- Joins a robot's lamp column to the plate that carries it.
- Datum: column axis on the lower face, which lies flat on the carrying plate.
- Carrying plate: six M8 threads on a 200 circle, the first at 30° from x; two 6 mm dowels at (±55, 0), standing out 6; a 9 mm hole under each lamp holder screw, for the key.
- Column profile above: four M6 screw ports at (±62, ±50).
- Six lamp holders above, each with two M3 threads in its foot: (±19, ±100), (±35, ±100), (±100, ±8).
- Leads for twelve lamp ends pass through the middle, in a 60 mm grommet.
- The column's shell, inner radius 123, stands above it: its lower edge is level with this part's upper face.
- An earth lead needs an M4 screw.
- Moment from a push at the top: 90 N m. Indoors; 200 a year.

This is a disc that has to lie flat, so every screw that enters from below must be sunk. I make it 8 mm thick. An M6 countersink is about 3.4 mm deep and leaves 4.6 mm under the head.

A push fore and aft loads the profile's screws most, because their rows are only 100 mm apart. There, 90 N m puts 450 N on each of two, little for an M6.

6061 cuts well on the laser and keeps the column's foot light. The disc is 244 mm across, 1 mm inside the shell. The column bolts pass from above through 9 mm holes.

The dowel holes are 6.3 mm, so the column drops on easily. The dowels place it roughly, and the bolts clamp it. The twelve M3 countersinks let a lamp holder be released from below with the column in place.

CAD program (FreeCAD, mm):

```python
"""Foot plate."""

import FreeCAD as App
import Part
from FreeCAD import Vector
from math import cos, radians, sin

COLUMN_R = 125
SHELL_T = 2
TUBE_OUT, TUBE_PITCH = 100, 54
TUBES = [(s * TUBE_PITCH / 2, e * TUBE_OUT) for e in (-1, 1) for s in (-1, 1)] + [(s * TUBE_OUT, 0) for s in (-1, 1)]
BORE_R = COLUMN_R - SHELL_T
SPINE_PORTS = [(sx * 62, sy * 50) for sx in (-1, 1) for sy in (-1, 1)]
FOOT_T, FOOT_PCD, FOOT_HOLE, COLUMN_DOWEL_X, COLUMN_DOWEL_FITS = 8, 200, 60, 55, (5.98, 6.3)
HOLDER_SCREW = 8
Z = Vector(0, 0, 1)
FOOT_EARTH_AT = (-45, 30)
CLEAR = {3: 3.4, 4: 4.5, 5: 5.5, 6: 6.6, 8: 9}
SUNK_HEAD = 2.24  # x d, ISO 10642


def grid(w, l, about=(0, 0)):
    """The corners of a hole pattern w x l; two holes if one size is 0."""
    return sorted({(about[0] + sx * w / 2, about[1] + sy * l / 2) for sx in (-1, 1) for sy in (-1, 1)})


def ring(d, count, start=0):
    return [(d / 2 * cos(radians(start + 360 * k / count)), d / 2 * sin(radians(start + 360 * k / count))) for k in range(count)]


SIDES = (1, -1)  # left, right
COLUMN_BOLTS = ring(FOOT_PCD, 6, 30)
COLUMN_DOWELS = grid(2 * COLUMN_DOWEL_X, 0)
LAMPS = [App.Placement(Vector(x, y, 0), App.Rotation(Z, (180 if y < 0 else 0) if y else (-90 if x > 0 else 90))) for x, y in TUBES]  # y points away from the spine


def xy(points):
    return [(point.x, point.y) for point in points]


HOLDER_SCREWS = xy(lamp.multVec(Vector(s * HOLDER_SCREW, 0, 0)) for lamp in LAMPS for s in SIDES)


def circles(points, d):
    return [Part.makeCylinder(d / 2, FOOT_T, Vector(x, y, 0)) for x, y in points]


def countersinks(points, d, depth=10):
    """For ISO 10642 heads."""
    head_r = SUNK_HEAD * d / 2
    holes = []
    for x, y in points:
        hole = Part.makeCylinder(CLEAR[d] / 2, depth, Vector(x, y, 0))
        holes.append(hole.fuse(Part.makeCone(head_r, 0, head_r, Vector(x, y, 0))))
    return holes


plate = Part.makeCylinder(BORE_R - 1, FOOT_T)
plate = plate.cut(
    circles([(0, 0)], FOOT_HOLE)
    + circles(COLUMN_BOLTS, CLEAR[8])
    + circles(COLUMN_DOWELS, COLUMN_DOWEL_FITS[1])
    + circles([FOOT_EARTH_AT], 4)
)
plate = plate.cut(countersinks(SPINE_PORTS, 6) + countersinks(HOLDER_SCREWS, 3))

result = plate.removeSplitter()
Part.show(result)
```
